The rechargeable cell of a household robot sits in a bay in its underside. The hatch closes the bay. Places are from the bay's centre, heights upward from the underside.

- Recess for the hatch: 21.4 by 77.4 mm, corner radius 2, 1.6 deep. At its rear a round ear, 8 mm across, is centred 44 behind.
- The bay above is 20 by 76 mm.
- Its front wall has a slot 7.7 mm wide just above the recess, free to 42.4 ahead. The base plate in front of the recess is 1.8 thick.
- At the ear a boss has a pilot hole for a 2.2 mm thread-forming screw.
- Cell: 18.5 mm across, 69 long, 43 g, axis at 11.8. It must not rattle downward.
- Nothing may stand more than 2.5 mm below the underside, and only a tool may open it.
- 100,000 a year.

Safety asks for a tool but service should be quick, so one screw holds the rear and a tongue holds the front. The hatch is a flat ABS moulding, 1.6 mm thick to fill its recess flush, with 0.25 mm of clearance round the edge.

The tongue is 7 mm wide. It steps up into the bay's slot and reaches 2.25 mm over the base plate, 0.05 mm above it. The hatch is put in tilted, tongue first, and swung shut. At the other end the ear takes the screw through a 2.5 mm hole; only the screw's head, 1.8 mm high, stands out below.

Two ribs across the inside carry the cell. They are 12 mm wide and hollowed to its 9.25 mm radius, so it rests in a cradle and cannot drop or roll aside. They stand 18 mm ahead of the middle and 22 behind, under the cell's body and away from its ends. At 1.1 mm they are 69% as thick as the plate. In ABS about 60% is the most that keeps sink marks off the outside, so faint lines may show there; the ribs must be thinned to 0.9 mm before the mould is made.

The model, in OpenSCAD:

```openscad
/* Cell hatch. Heights are from the ground; the robot's underside is at 6. */

$fn = 96;

WALL = 1.8;
UNDER = 6;  // ground clearance
FLOOR = UNDER + WALL;
SMALL_CLEAR = 2.5;
BAY_W = 20;
BAY_L = 76;
BAY_SLOT = 8;
CELL_D = 18.5;
CELL_Z = 17.8;
HATCH_T = 1.6;
HATCH_LAP = 0.7;
HATCH_TONGUE = 2.5;
HATCH_SCREW_Y = -44;
eps = 0.01;

module rounded(w, h, r) {
    offset(r) square([w - 2 * r, h - 2 * r], center = true);
}

// A lug d wide, round about y, that runs straight to toward_y.
module tab(y, d, toward_y) {
    translate([0, y]) {
        circle(d = d);
        translate([-d / 2, 0]) square([d, toward_y - y]);
    }
}

module hatch_plan(grow) {
    rounded(BAY_W + 2 * (HATCH_LAP + grow), BAY_L + 2 * (HATCH_LAP + grow), 2 + grow);
    tab(HATCH_SCREW_Y, 8 + 2 * grow, -BAY_L / 2);
}

module tongue() {
    edge = BAY_L / 2 + HATCH_LAP - 0.25;
    rotate([90, 0, 90])
        linear_extrude(BAY_SLOT - 1, center = true)
            polygon([
                [edge - 1.6, UNDER + HATCH_T - eps],
                [edge, UNDER + HATCH_T - eps],
                [edge, FLOOR + 0.05],
                [edge + HATCH_TONGUE, FLOOR + 0.05],
                [edge + HATCH_TONGUE, FLOOR + 1.4],
                [edge - 1.6, FLOOR + 1.4]
            ]);
}

module cradles() {
    for (y = [18, -22])
        translate([-6, y - 0.55, UNDER + HATCH_T - eps])
            cube([12, 1.1, 2.6 + eps]);
}

difference() {
    union() {
        translate([0, 0, UNDER]) linear_extrude(HATCH_T) hatch_plan(-0.25);
        tongue();
        cradles();
    }
    // screw
    translate([0, HATCH_SCREW_Y, UNDER - eps])
        cylinder(d = SMALL_CLEAR, h = WALL + eps);
    // cell
    translate([0, 0, CELL_Z])
        rotate([90, 0, 0])
            cylinder(d = CELL_D, h = 50, center = true);
}
```
